- Holds the waste jar of a spin coater under its drain elbow. The lid stays on the elbow; users unscrew the jar every day to empty it.
- Datum: the elbow's flat lower face.
- Elbow, polypropylene: a socket 48.4 mm in diameter and 10.5 mm deep, going on as a 36 mm bore. The joint is permanent and tight.
- Jar: its rim lies 7 mm below the datum. The neck is 79.6 mm in diameter and 12.5 mm long down to the shoulder. It has one turn of right-handed thread, 82.6 mm over the crest, 5.08 mm pitch. The crest is 1.3 mm wide between 30 degree flanks, and its middle rises from 8.1 to 3.1 mm below the rim.
- The jar with 200 ml of waste weighs about 0.23 kg, so 2.3 N hang on the thread.
- Photoresist, acetone and isopropanol run through.
- 400 a year.

A bought jar has to hang from the elbow and come off by hand. The lid is turned from polypropylene, which resists the waste and can be welded into the polypropylene elbow.

On top, a spigot 48.3 mm in diameter and 10 mm long enters the elbow's socket and locates the lid for the weld. Its 36 mm bore matches the elbow's, so the drain doesn't narrow there.

The jar's side is 80.2 mm in bore, with thread grooves out to 83.2 mm. That leaves 0.3 mm all round on neck and crest, enough for a moulded thread to turn freely. The skirt is 12 mm deep and the neck 12.5 mm long, so the jar's rim lands on the flat inside before its shoulder touches the skirt. Next to that flat, a relief 5.5 mm wide lets the threading tool run out.

The outside is 104.8 mm in diameter, with rounded edges.

CAD program (FreeCAD, mm):

```python
"""Cup lid, spigot up. z = 0 is the skirt's lower edge; the elbow's lower face lies at z = 19."""

from math import radians, tan

import FreeCAD as App
import Part
from FreeCAD import Vector

EDGE = 0.5
DRAIN_D = 48.3
ELBOW_BORE = 36
CUP_LID_D, CUP_LID_H, CUP_LID_ROUND, CUP_SPIGOT_L = 104.8, 19, 6, 10
CUP_PITCH = 5.08
CUP_THREAD_L = 12
CUP_GROOVE = (80.2, 83.2, 1.3)
CUP_RELIEF = 5.5
RELIEF = 0.2


def outline(points):
    """A closed wire through corners (u, v) on the XZ plane."""
    corners = [Vector(u, 0, v) for u, v in points]
    return Part.makePolygon(corners + corners[:1])


def turned(points):
    return Part.Face(outline(points)).revolve(Vector(0, 0, 0), Vector(0, 0, 1), 360)


def jar_thread(root_d, crest_d, crest_w, start):
    """One right-handed turn with 30 degree flanks, rising from start."""
    root_r, crest_r = root_d / 2 - EDGE, crest_d / 2
    root_w = crest_w + 2 * (crest_r - root_r) * tan(radians(30))
    section = outline([(root_r, -root_w / 2), (crest_r, -crest_w / 2), (crest_r, crest_w / 2), (root_r, root_w / 2)])
    turn = Part.Wire(Part.makeHelix(CUP_PITCH, CUP_PITCH, crest_r))
    return turn.makePipeShell([section], True, True).translated(start)


top, core_r = CUP_LID_H + CUP_SPIGOT_L, CUP_GROOVE[0] / 2
relief_r, relief_z = CUP_GROOVE[1] / 2 + RELIEF, CUP_THREAD_L - CUP_RELIEF
lid = turned([(core_r, 0), (CUP_LID_D / 2, 0), (CUP_LID_D / 2, CUP_LID_H), (DRAIN_D / 2, CUP_LID_H),
              (DRAIN_D / 2, top), (ELBOW_BORE / 2, top), (ELBOW_BORE / 2, CUP_THREAD_L),
              (relief_r, CUP_THREAD_L), (relief_r, relief_z), (core_r, relief_z)])

for z, radius in ((0, CUP_LID_ROUND), (CUP_LID_H, 2)):
    rim = [e for e in lid.Edges
           if isinstance(e.Curve, Part.Circle)
           and abs(e.Curve.Radius - CUP_LID_D / 2) < 1e-4
           and abs(e.CenterOfMass.z - z) < 1e-4]
    lid = lid.makeFillet(radius, rim)

for k in (-1, 0, 1):
    lid = lid.cut(jar_thread(*CUP_GROOVE, Vector(0, 0, k * CUP_PITCH)))

result = lid
Part.show(result)
```
